The owner turns a pool robot on and off with this part, often with wet fingers. It turns a magnet carrier below the panel; nothing electrical touches it.

Datum: top face of the panel, on the knob's axis, mm.
- Panel: 2.5 thick, hole 8.4 across.
- The knob sits in a pocket whose walls stand 11 to either side of the axis. The pocket is long in the other direction.
- Two stops on the panel, 4 high, between radii 9.6 and 12. Their faces lie 1.5 off two lines through the axis, 90° apart, each 45° from the long direction.
- Magnet carrier: bears on the panel's underside. It has a D-shaped socket, 8.15 across with its flat 3.08 from the axis, 5 deep, and is held by an ST2.9 screw from below. With the knob at either stop, the flat faces outward along that stop's line, on the same side of the axis as the stop.
- The knob must stay where it is left, although the robot shakes and tumbles.
- Sun and chlorinated water.
- Yearly need: 20,000.

Moulded in ASA for the sun, the knob is an 18 mm disc with a lever across it, 3 mm wide and 10 mm high, that wet fingers can push.

The lever is also the pointer and the stop. One end reaches radius 11.6 and strikes the panel's stops, whose faces suit its half width of 1.5 mm. It swings through the long direction of the pocket, so it passes the near walls although it is longer than the 11 mm beside the axis.

To hold its place, the underside has a groove for a 10 × 1.5 O-ring. The groove leaves 1.2 mm for the 1.5 mm cord, so the ring is squeezed by a fifth and rubs on the panel. The disc itself stays 0.4 mm clear.

An 8.1 mm spigot passes the panel and ends in a D-shaped key, 5 mm long, so the magnet can go on only one way. The screw bites in a pilot hole up its middle.

The model, in CadQuery:

```python
"""Switch knob. z is up, the knob's axis is x = y = 0, and the panel's top face lies at z = 220."""

import math
import cadquery as cq

DRAFT = 0.6
COVER_WALL = 2.5
PILOT = 2.3
PANEL_Z = 220
KNOB_D = 18
KNOB_SHAFT = 8


def slope(angle):
    return math.tan(math.radians(angle))


def turned(z, profile):
    """A solid of revolution about the knob's axis from (radius, height above z)."""
    return cq.Workplane("XZ", origin=(0, 0, z)).polyline(profile).close().revolve(360, (0, 0, 0), (0, 1, 0))


def peg(z, d, length, draft=DRAFT):
    """A round pin, d across at z, that narrows toward its end; a negative length points down."""
    return turned(z, [(0, 0), (d / 2, 0), (d / 2 - abs(length) * slope(draft), length), (0, length)])


def pilot(z, depth, d=PILOT, lead=0.3):
    """The cored hole of a thread-forming screw, with a lead-in chamfer at its mouth."""
    return turned(z, [(0, 0), (d / 2 + lead, 0), (d / 2, lead), (d / 2 - depth * slope(DRAFT), depth), (0, depth)])


def flatted(d, flat, z, length):
    """A round shaft that narrows downward from z, with a drafted flat on +x."""
    cutter = (
        cq.Workplane("XZ", origin=(0, 0, z))
        .polyline([(flat, 0), (d, 0), (d, -length), (flat - length * slope(DRAFT), -length)])
        .close()
        .extrude(d, both=True)
    )
    return peg(z, d, -length).cut(cutter)


KNOB_FOOT = PANEL_Z + 0.4  # the underside of the knob
HOLDER_TOP = PANEL_Z - COVER_WALL
KEY_L = 5

r = KNOB_D / 2
grip = (
    cq.Workplane("XY", origin=(1.8, 0, KNOB_FOOT))
    .rect(2 * r + 1.6, 3)
    .extrude(10, taper=DRAFT)
)
knob = (
    peg(KNOB_FOOT, KNOB_D, 3.5)
    .union(grip)
    .union(peg(KNOB_FOOT, KNOB_SHAFT + 0.1, HOLDER_TOP - KNOB_FOOT))
    .union(flatted(KNOB_SHAFT, 3, HOLDER_TOP, KEY_L))
    .cut(turned(KNOB_FOOT, [(4.8, 0), (6.8, 0), (6.8, 0.8), (4.8, 0.8)]))  # groove for a 10 x 1.5 O-ring
    .cut(pilot(HOLDER_TOP - KEY_L, 9))
)

result = knob
```
